A shoulder harness works a prosthetic hand through two cables, and this part joins them. The harness cable ends in a flat eye, 1 mm thick, on a 3 mm rivet; take the rivet as datum, with X toward the hand. Harness webbing 22 mm wide and about 2 mm thick passes through the part 12.5 mm further on. At X 23 an M3 bolt lies crosswise, its axis 6.8 mm above the part's rear face, inside a sleeve 4.8 mm across and 14.7 mm long. The hand's cable is clamped on this bolt 14.1 mm to one side of the centre line. The pull is 100 N in use and 200 N at worst, and the part hangs free between the cables. It is worn against clothing and gets wet. Fifty are needed a year.

The two cables don't pull in one plane, and that decides the material. The slot for the webbing is 23 x 2.6 mm and leaves a strip 2.5 mm wide at each end. At 200 N the strip nearer the clamp takes about 134 N of the lengthwise pull, some 3.9 mm above its mid-plane. In 1.2 mm sheet that gives 134 x 3.9 / 0.6 = 870 MPa. Soft stainless would bend even at half of it, so the hanger is 420 stainless, hardened after bending.

Laser cutting and two bends give the whole shape without a special tool. The two ears stand 14.8 mm apart, so the sleeve fits between them and keeps the bolt from squeezing them together. Their 3.4 mm holes start 2.1 mm above the bend, which keeps them round.

The outline tapers to a rounded nose of 4.5 mm radius about the rivet, and the outer corners are rounded to spare clothing.

The part in CadQuery (millimetres):

```python
"""Hanger. The origin is the middle of the webbing slot, on the rear face; the rivet is at X -12.5 and the bolt at X 10.5."""

import math

import cadquery as cq

m3_clear = 3.4
hanger_t, hanger_bend, hanger_half, hanger_base, apex, apex_r, rivet_hole = 1.2, 1.8, 14, 3.8, -12.5, 4.5, 3.1
strap_slot = (23, 2.6)
bolt_x = 10.5
bolt_z = 6.8
ear_w = 8
ear_span = 14.8


def hanger_plate():
    """The flat of the hanger, between the bends of its ears."""
    nose_x = apex + apex_r * math.cos(math.radians(130))
    nose_y = apex_r * math.sin(math.radians(130))
    tongue = cq.Workplane("XY").box(
        bolt_x + ear_w / 2, ear_span - 2 * hanger_bend, hanger_t, centered=(False, True, False)
    )
    holes = (
        cq.Workplane("XY")
        .slot2D(*strap_slot, angle=90)
        .moveTo(apex, 0)
        .circle(rivet_hole / 2)
        .extrude(hanger_t)
    )
    return (
        cq.Workplane("XY")
        .moveTo(nose_x, -nose_y)
        .lineTo(-1.5, -hanger_half)
        .lineTo(hanger_base, -hanger_half)
        .lineTo(hanger_base, hanger_half)
        .lineTo(-1.5, hanger_half)
        .lineTo(nose_x, nose_y)
        .threePointArc((apex - apex_r, 0), (nose_x, -nose_y))
        .close()
        .extrude(hanger_t)
        .edges("|Z and (<Y or >Y)")
        .fillet(2)
        .union(tongue)
        .edges("|Z")
        .edges(
            cq.selectors.BoxSelector(
                (hanger_base - 0.01, -ear_span / 2, -1), (hanger_base + 0.01, ear_span / 2, hanger_t + 1)
            )
        )
        .fillet(1.5)
        .cut(holes)
    )


channel = (
    cq.Workplane("XY", origin=(bolt_x, 0, 0))
    .box(ear_w, ear_span + 2 * hanger_t, 30, centered=(True, True, False))
    .edges("|X")
    .fillet(hanger_bend + hanger_t)
)
inside = (
    cq.Workplane("XY", origin=(bolt_x, 0, hanger_t))
    .box(ear_w, ear_span, 27, centered=(True, True, False))
    .edges("|X")
    .fillet(hanger_bend)
)
ear_profile = (
    cq.Workplane("XZ")
    .moveTo(bolt_x - ear_w / 2, 0)
    .lineTo(bolt_x + ear_w / 2, 0)
    .lineTo(bolt_x + ear_w / 2, bolt_z)
    .threePointArc((bolt_x, bolt_z + ear_w / 2), (bolt_x - ear_w / 2, bolt_z))
    .close()
    .moveTo(bolt_x, bolt_z)
    .circle(m3_clear / 2)
    .extrude(ear_span, both=True)
)

result = channel.cut(inside).intersect(ear_profile).union(hanger_plate())
```
